This cover closes a drive's control unit, whose board lies on a base of 57.2×118.2 mm. Datum: the base's lower left corner (x, z) and the board's front face (forward).

- Base: four hooks, 3 wide, at x 4.3 and 53 in both ends, catch 9.8 forward. Pegs of 2.8 at (52, 63) and (16, 27) locate the board but don't hold it.
- Plug headers: top, x 28.2, 17.3 wide, 8.5 forward; bottom, x 27.1, 31.3 wide, 11.5 forward.
- Signal shield: a 1 mm sheet behind the base that leaves at the bottom, x 9.5 to 54.9, its front 4.6 behind the datum.
- Keypad: rests 5.3 forward, z 23.2 to 70.8; hooks at x 12 and 44 above, 28 below.
- Under it: socket 32×6.6 at (28.2, 54), memory module 8×16.6 at (46.8, 36) that must not fit turned round, earth spring 5.4×16.4 at (4.5, 58), which goes in after the cover with its M3 screw, head 5.6.
- LEDs: x 48.8, z 109.8, 106.7, 17.5, 13.8. Address switches: (5.8, 12.7).
- Two bus cables are tied on top.
- 20,000 a year.

So many openings at fixed places call for one moulding. It is a PC-ABS shell with 1.5 mm walls, 60.6 x 121.8 mm. It is moulded front first, with a slide at each end for the windows that the base's hooks catch in.

Two tubes, 5 mm outside and 3.6 inside, run back from the front over the base's pegs. They hold the board down once the cover snaps on, so the board needs no screws there.

The keypad's bay is sunk 11 mm below the upper face. Two pockets, 2 mm deep, and a slot take its hooks, and a round scoop in the lower edge lets a finger under it. The windows for socket and module leave 0.3 and 0.6 mm a side. A small lug in the module's window keys it.

The switches lie behind a window of 10.9 x 11.4, with walls for a flap's hooks. Two saddles on top take the cable ties. Each stands between two slots of 1.5 x 5.5, because a tie that goes in at a single slot has no way out again.

The part in build123d (millimetres):

```python
"""Control cover, drawn where it sits in the drive: x across, z up, the front toward -y. The brief's datum lies at x = 30, y = -147.7, z = 215."""

import math
from functools import cache
from build123d import *

FAR, OVER = 500, 1                          # beyond the piece; how far a cut runs out, or a boss into its wall
SIDES = (-1, 1)
PLAY, SNUG = 0.3, 0.1                       # between mouldings; under a catch
HOOK_THICK = 1.2
DRAFT, RIB_DRAFT = 1, 0.5
SMALL_R = 0.5
EDGE_BREAK = 0.3
DECK_Y = (-79.5, -83)
SPACER_AT = ((34.5, 273), (80, 314), (34.5, 200), (80, 200))      # the first takes the control unit's screw
MODULE_HIGH = 17
POWER_Y = (DECK_Y[0] - MODULE_HIGH, DECK_Y[0] - MODULE_HIGH - 2)
THIN_BOARD = 1.6
LONG_SPACER = 35
SHORT_SPACER = 7
INTERFACE_Y = (POWER_Y[1] - LONG_SPACER, POWER_Y[1] - LONG_SPACER - THIN_BOARD)
GRID = 2.54
UNIT_BACK = INTERFACE_Y[1] - SHORT_SPACER
UNIT_X, UNIT_Z, UNIT_WALL = (28.3, 88.9), (213.2, 335), 1.5
UNIT_FRONT, UNIT_EDGE, UNIT_CROWN_X = -164, -161.3, (33.5, 78)
POD_FLOOR, POD_Z, POD_SLOPES = -153, (238.2, 285.8), (2, 27)   # the bay for a keypad, and the angles of its two walls
SCOOP_R, SCOOP_CENTRE = 19, (58.7, -172.4, 241)
UNIT_SCREW_AT, UNIT_SCREW_WINDOW = SPACER_AT[0], 8
UNIT_SLEEVE = (6, 3)
SHIELD_THICK = 1
BASE_Y = (UNIT_BACK - SHIELD_THICK, UNIT_BACK - SHIELD_THICK - UNIT_WALL)
CONTROL_Y = (BASE_Y[0] - UNIT_SLEEVE[1], BASE_Y[0] - UNIT_SLEEVE[1] - THIN_BOARD)
CONTROL_PEG_AT = ((82, 278), (46, 242))
CONTROL_KEEPER = (5, 3.6)
UNIT_SNAP_X, UNIT_SNAP_Y, UNIT_SNAP = (34.3, 83), (-157.5, -159.5), (3, 1.4)
DIAG_AT = (58.2, 269)
DIAG_SIZE = (32, 6.6)
MEMORY_AT = (76.8, 251)
MEMORY_WINDOW = (9.2, 17.8)
MEMORY_KEY = (2.4, 1.5, 1)                                                     # width, reach and thickness of the lug that keys it
POD_POCKET_X, POD_POCKET_Z, POD_SLOT = ((35.5, 48.2), (67.8, 80.6)), (282.8, 285.5), ((50, 66.2), (238.6, 240.8))
SPRING_WINDOW = (5.7, 17.8)
FLAP_X = (30.3, 41.2)
FLAP_Z = (222, 233.4)
FLAP_GAP = 0.5
FLAP_NOTCH = (4.3, 2.8)
FLAP_CATCH, FLAP_SEAT, FLAP_PLAY = -153.5, (3, 5, 1), 0.15
LAMPS = ((78.8, 324.8, 1.6), (78.8, 321.7, 1.6), (78.8, 232.5, 3), (78.8, 228.8, 3))   # x, z, diameter
HUMP_X, HUMP_Y, HUMP_SIZE, TIE_SLOT = (40.6, 76.6), (-147, -157.5), (4, 1.8), (1.5, 5.5)
DIMPLE_Z, DIMPLE_R, DIMPLE_DEEP, POCKET_DEEP, POCKET_WALL = 259, 15, 0.3, 2, 1
SIGNAL_SHIELD_X = (39.5, 84.9)
BUS_PLUG, BUS_BODY, BUS_PITCH = (58.2, -154.5, 335), (15.7, 18, 15.5), 5.08
FINE_PITCH = 3.5
SIGNAL_PLUG, SIGNAL_BODY = (57.1, -154.1, 213), (29.7, 12.6, 13.3)
PUSHER_AT = [(k * BUS_PITCH, v) for v in (-2.6, 2.6) for k in (-1, 0, 1)]
BUS_HEADER_FRONT, SIGNAL_HEADER_FRONT = -156.2, -159.2
SHROUD_MORE = 1.6
BUS_TAILS = -8.5
FINE_TAILS = -7.7


def about(middle, size):
    return middle - size / 2, middle + size / 2


def grown(span, by):
    return min(span) - by, max(span) + by


def mid(span):
    return sum(span) / 2


def lean(depth, angle=DRAFT):
    return abs(depth) * math.tan(math.radians(angle))


def front_plane(y):
    """For a sketch in x and z; it extrudes toward the front."""
    return Plane.XZ.offset(-y)


def side_plane(x):
    """For a sketch in y and z."""
    return Plane.YZ.offset(x)


def level_plane(z):
    """For a sketch in x and y."""
    return Plane.XY.offset(z)


def Outline(*corners, mode=Mode.ADD):
    """A polygon through corners (u, v) or (u, v, radius)."""
    places, runs = [Vector(corner[:2]) for corner in corners], []
    for k, (here, corner) in enumerate(zip(places, corners)):
        radius = corner[2] if len(corner) > 2 else 0
        back, on = (places[k - 1] - here).normalized(), (places[(k + 1) % len(places)] - here).normalized()
        half = math.radians(back.get_angle(on)) / 2
        reach, crown = radius / math.tan(half), radius / math.sin(half) - radius
        runs.append([here + back * reach, here + (back + on).normalized() * crown, here + on * reach] if radius else [here])
    with BuildLine() as edge:
        for run, following in zip(runs, runs[1:] + runs[:1]):
            if len(run) > 1:
                ThreePointArc(*run)
            if run[-1] != following[0]:
                Line(run[-1], following[0])
    add(Face(edge.wire()), mode=mode)


def Patch(u, v, r=0, mode=Mode.ADD):
    """A rectangle over two spans, with a corner radius."""
    Outline((u[0], v[0], r), (u[1], v[0], r), (u[1], v[1], r), (u[0], v[1], r), mode=mode)


def extrude_to(level, angle=0, mode=Mode.ADD):
    """Extrudes the last sketch up to that coordinate. A positive draft angle narrows it on the way; its flanks stay planes and cones."""
    builder, solids = BuildPart._get_context(), []
    for face, plane in zip(builder.pending_faces, builder.pending_face_planes):
        way = Vector([abs(n) * (level - start) for n, start in zip(plane.z_dir, plane.origin)])
        solid = extrude(face, way.length, way, mode=Mode.PRIVATE).solid()
        flanks = solid.faces().filter_by(plane, reverse=True)
        solids.append(solid.draft(flanks, Plane(plane.origin, z_dir=way), angle) if angle else solid)
    builder.pending_faces, builder.pending_face_planes = [], []
    add(solids, mode=mode)


def cut_to(level, angle=0):
    extrude_to(level, angle, Mode.SUBTRACT)


def lying_at(shapes, axis, level):
    """The edges or faces that lie wholly at that coordinate."""
    near = lambda place: abs(axis.direction.dot(place) - level) < 0.001
    return shapes.filter_by(lambda shape: near(shape.center()) and all(near(corner.center()) for corner in shape.vertices()))


@cache
def unit_form(wall=0):
    """The control cover as a solid; with wall, the room inside it."""
    floor, front, edge, (lower, upper) = POD_FLOOR + wall, UNIT_FRONT + wall, UNIT_EDGE + wall, POD_SLOPES
    low, high, before = POD_Z[0] - wall, POD_Z[1] + lean(wall, 45 - upper / 2), front - OVER
    with BuildPart() as form:
        with BuildSketch(front_plane(UNIT_BACK)):
            Patch(grown(UNIT_X, -wall), grown(UNIT_Z, -wall))
        extrude_to(front, RIB_DRAFT)
        with BuildSketch(Plane.YZ):
            Outline((edge, 0), (edge, low - lean(edge - floor, lower)), (floor, low), (floor, high), (before, high + lean(before - floor, upper)), (before, 0))
        cut_to(FAR)
        # The upper face is crowned toward both sides
        for x, crown in zip(UNIT_X, UNIT_CROWN_X):
            with BuildSketch():
                with BuildLine():
                    TangentArc((crown, front), (x, edge), tangent=(x - crown, 0))
                    Polyline((x, edge), (x, before), (crown, before), (crown, front))
                make_face()
            cut_to(FAR)
        if wall:
            fillet(form.edges() - lying_at(form.edges(), Axis.Y, UNIT_BACK), SMALL_R)
        with Locations(SCOOP_CENTRE):   # a finger gets under the keypad here
            Sphere(SCOOP_R + wall, mode=Mode.SUBTRACT)
    return form.part


def unit_notches():
    """Where the two plugs and the signal shield pass the control cover's end walls."""
    with BuildPart() as notches:
        for (x, _, z), header, front in ((BUS_PLUG, BUS_HEADER, BUS_HEADER_FRONT), (SIGNAL_PLUG, SIGNAL_HEADER, SIGNAL_HEADER_FRONT)):
            with BuildSketch(front_plane(UNIT_BACK + OVER)), Locations((x, z)):
                Rectangle(header[0] + OVER, 4 * UNIT_WALL)
            extrude_to(front - PLAY, RIB_DRAFT)
        with BuildSketch(front_plane(UNIT_BACK + OVER)):
            Patch(grown(SIGNAL_SHIELD_X, PLAY), about(UNIT_Z[0], 3 * UNIT_WALL))
        extrude_to(UNIT_BACK - SHIELD_THICK)
    return notches.part


def unit_end_windows(s):
    """Windows for the base's hooks; in the top (s = 1) also a slot on either side of each saddle, for the tie of a bus cable."""
    end = UNIT_Z[s > 0]
    with BuildPart() as windows:
        with BuildSketch(level_plane(end + s * UNIT_WALL)):
            for x in UNIT_SNAP_X:
                Patch(about(x, UNIT_SNAP[0] + 2 * PLAY), UNIT_SNAP_Y)
            if s > 0:
                with Locations(*[(x, mid(HUMP_Y)) for saddle in HUMP_X for x in about(saddle, HUMP_SIZE[0] + TIE_SLOT[0])]):
                    Rectangle(*TIE_SLOT)
        extrude_to(end - s * (UNIT_WALL + OVER))
    return windows.part


def pod_pockets(wall=0):
    """They take the upper hooks of a keypad; with wall, the pads behind them."""
    with BuildPart() as pockets:
        with BuildSketch(front_plane(POD_FLOOR + POCKET_DEEP + wall)):
            for x in POD_POCKET_X:
                Patch(grown(x, wall), grown(POD_POCKET_Z, wall), EDGE_BREAK + wall)
        extrude(amount=POCKET_DEEP)
        fillet(pockets.edges().group_by(Axis.Y)[-1], EDGE_BREAK - SNUG + wall)
    return pockets.part


def board_keepers():
    """Two tubes pass over the base's pegs and hold the control board down"""
    outside, bore = CONTROL_KEEPER
    with BuildPart() as tubes:
        with BuildSketch(front_plane(CONTROL_Y[1])), Locations(*CONTROL_PEG_AT):
            Circle(outside / 2)
            Circle(bore / 2, mode=Mode.SUBTRACT)
        extrude_to(UNIT_FRONT, -RIB_DRAFT)
        add(unit_form(OVER), mode=Mode.INTERSECT)
    return tubes.part


BUS_HEADER = (BUS_BODY[0] + SHROUD_MORE, (BUS_HEADER_FRONT - BUS_PLUG[1], CONTROL_Y[1] - BUS_PLUG[1]),
              PUSHER_AT[3:], [(x, BUS_TAILS) for x, _ in PUSHER_AT[3:]], BUS_PITCH)
SIGNAL_HEADER = (SIGNAL_BODY[0] + SHROUD_MORE, (SIGNAL_HEADER_FRONT - SIGNAL_PLUG[1], CONTROL_Y[1] - SIGNAL_PLUG[1]),
                 *[[((k - 3.5) * FINE_PITCH, v) for k in range(8) for v in rows] for rows in (about(0, FINE_PITCH), about(FINE_TAILS, GRID))], FINE_PITCH)

back, (seat_wide, seat_high, seat_thick) = UNIT_EDGE + UNIT_WALL, FLAP_SEAT
with BuildPart() as cover:
    add(unit_form())
    add(unit_form(UNIT_WALL), mode=Mode.SUBTRACT)
    add(board_keepers())
    # Two saddles on top for the bus cables
    with BuildSketch(*[side_plane(x) for x in HUMP_X]):
        with BuildLine():
            ends = [(y, UNIT_Z[1] - PLAY) for y in HUMP_Y]
            ThreePointArc(ends[0], (mid(HUMP_Y), UNIT_Z[1] + HUMP_SIZE[1]), ends[1])
            Line(*ends)
        make_face()
    extrude(amount=HUMP_SIZE[0] / 2, both=True)
    add([unit_notches(), *map(unit_end_windows, SIDES)], mode=Mode.SUBTRACT)
    # The keypad's bay: pockets and a slot for its hooks; windows for the socket, the memory module and the earth screw with its spring
    add(pod_pockets(POCKET_WALL))
    add(pod_pockets(), mode=Mode.SUBTRACT)
    with Locations((mid(UNIT_X), POD_FLOOR + DIMPLE_DEEP - DIMPLE_R, DIMPLE_Z)):
        Sphere(DIMPLE_R, mode=Mode.SUBTRACT)
    with BuildSketch(front_plane(POD_FLOOR)):
        Patch(*POD_SLOT, EDGE_BREAK)
        for at, size in ((DIAG_AT, [side + 2 * PLAY for side in DIAG_SIZE]), (MEMORY_AT, MEMORY_WINDOW), (UNIT_SCREW_AT, SPRING_WINDOW)):
            with Locations(at):
                RectangleRounded(*size, EDGE_BREAK)
        with Locations(UNIT_SCREW_AT):
            Circle(UNIT_SCREW_WINDOW / 2)
    cut_to(POD_FLOOR + UNIT_WALL + SMALL_R)
    with BuildSketch(front_plane(POD_FLOOR + UNIT_WALL)), Locations((MEMORY_AT[0], MEMORY_AT[1] - MEMORY_WINDOW[1] / 2)):
        RectangleRounded(MEMORY_KEY[0], 2 * MEMORY_KEY[1], EDGE_BREAK)
    extrude(amount=-MEMORY_KEY[2])
    # The lower face: the switch flap's window, two walls that its hooks catch on, a notch for the screwdriver, and holes for the lamps
    with BuildSketch(front_plane(UNIT_FRONT)):
        Patch(FLAP_X, FLAP_Z)
    cut_to(back)
    with BuildSketch(front_plane(back)):
        for s, z in zip(SIDES, grown(FLAP_Z, FLAP_PLAY - FLAP_GAP)):
            Patch((UNIT_X[0] + OVER, FLAP_X[1]), (z, z + s * HOOK_THICK))
    extrude_to(FLAP_CATCH, RIB_DRAFT)
    with BuildSketch(front_plane(UNIT_FRONT)):
        Patch(about(mid(FLAP_X), FLAP_NOTCH[0]), (FLAP_Z[1] - FLAP_GAP, FLAP_Z[1] + FLAP_NOTCH[1]))
        for x, z, d in LAMPS:
            with Locations((x, z)):
                Circle(d / 2)
    cut_to(FLAP_CATCH)
    with BuildSketch(front_plane(back)), Locations(*[(x, mid(FLAP_Z)) for x in FLAP_X]):   # the flap's seats
        Rectangle(seat_wide, seat_high)
    extrude_to(back + seat_thick, DRAFT)

result = cover.part
```
